- Job: close and cool the WiFi board under the belly of a small toy drone.
- Datum, mm: the body's flat underside is z = 0, down is negative; x from the middle, y toward the tail.
- Board: 22 × 30, centred at y −7.5, its lower face at z −1.8; its parts need 2.5 below that. It gives off up to 1.2 W.
- Body bosses: 3.0 across at (±9.7, −25.3) and (0, 14), ending at z −4.6, cored for 1.4 mm tapping screws.
- The ground lies at z −8.2 when the drone stands. Nothing may touch it, screw heads included.
- Load: light knocks on landing. No rain, 0 to 40 °C.
- 200,000 a year.

This is a shallow tray that must breathe and stay off the ground. I mould it in ABS with 1 mm walls, and it leaves the mould in one straight pull.

It is 5.6 mm deep. That leaves 2.8 mm under the board for its parts and 2.6 mm to the ground. Its inner floor lands on the three bosses, so the screws clamp solid plastic and cannot bow the tray. Their heads are countersunk, because proud heads would be the first thing to scrape.

Seven slots, 14 × 1.2 mm at 3.2 mm pitch, lie centred under the board and open about 115 mm² for its heat. The sides lean 3°, and the lower edge is rounded by 1 mm, so it slides over grass or carpet rather than catching.

The model, in build123d:

```python
"""Belly cover. A vented tray under the WiFi board. Here z = 0 is the ground; the body's underside, the brief's zero, lies at z = 8.2."""

import math
from collections import namedtuple
from build123d import *

WALL = 1
DRAFT = 1.0
Screw = namedtuple("Screw", "d pilot depth clear boss head sunk")
SMALL = Screw(1.4, 1.1, 4.6, 1.6, 3.0, 2.7, 2.5)
FLOOR_Z = 8.2  # underside of the lower shell
BELLY_PLAN, BELLY_Z = [(9.5, -30), (13.5, -27), (13.5, 11), (8, 17.5)], 2.6
BELLY_SCREWS = [(9.7, -25.3), (-9.7, -25.3), (0, 14)]
BELLY_VENT, BELLY_VENTS, BELLY_VENT_PITCH = (14, 1.2), 7, 3.2
WIFI_Y = -7.5
CUT = Mode.SUBTRACT


def whole(half):
    """A symmetric outline from its half at +x."""
    return [*half, *[(-x, y) for x, y in reversed(half)]]


def outline(points, inset=0):
    with BuildSketch() as sketch:
        Polygon(*points, align=None)
        if inset:
            offset(amount=-inset, kind=Kind.INTERSECTION)
    return sketch.sketch


def prism(shape, z0, z1, taper=DRAFT):
    """An outline (points or a sketch) at z0, drawn to z1 and narrowing on the way."""
    way = math.copysign(1, z1 - z0)
    with BuildPart() as body:
        with BuildSketch(Plane.XY.offset(z0)):
            add(outline(shape) if isinstance(shape, list) else shape)
        extrude(amount=abs(z1 - z0), dir=(0, 0, way))
        if taper:
            draft(body.faces().filter_by(lambda face: abs(face.normal_at().Z) < 0.5), Plane((0, 0, z0), z_dir=(0, 0, way)), taper)
    return body.part


def sunk_holes(places, face):
    """Countersunk holes up through one wall from its underside."""
    mouth, clear = SMALL.sunk / 2, SMALL.clear / 2
    hole = turned([(0, 0), (mouth, 0), (clear, mouth - clear), (clear, WALL), (0, WALL)])
    return [Pos(x, y, face) * hole for x, y in places]


def turned(points):
    """A profile of (radius, z), revolved."""
    with BuildPart() as body:
        with BuildSketch(Plane.XZ):
            Polygon(*points, align=None)
        revolve()
    return body.part


with BuildPart() as cover:
    add(prism(whole(BELLY_PLAN), FLOOR_Z, BELLY_Z, 3))
    fillet(cover.faces().sort_by(Axis.Z)[0].edges(), 1)
    add(prism(outline(whole(BELLY_PLAN), WALL), FLOOR_Z, BELLY_Z + WALL, 3), mode=CUT)
    with BuildSketch(Plane.XY.offset(BELLY_Z)):
        with Locations((0, WIFI_Y)), GridLocations(0, BELLY_VENT_PITCH, 1, BELLY_VENTS):
            SlotOverall(*BELLY_VENT)
    extrude(amount=WALL, mode=CUT)
    add(sunk_holes(BELLY_SCREWS, BELLY_Z), mode=CUT)

result = cover.part
```
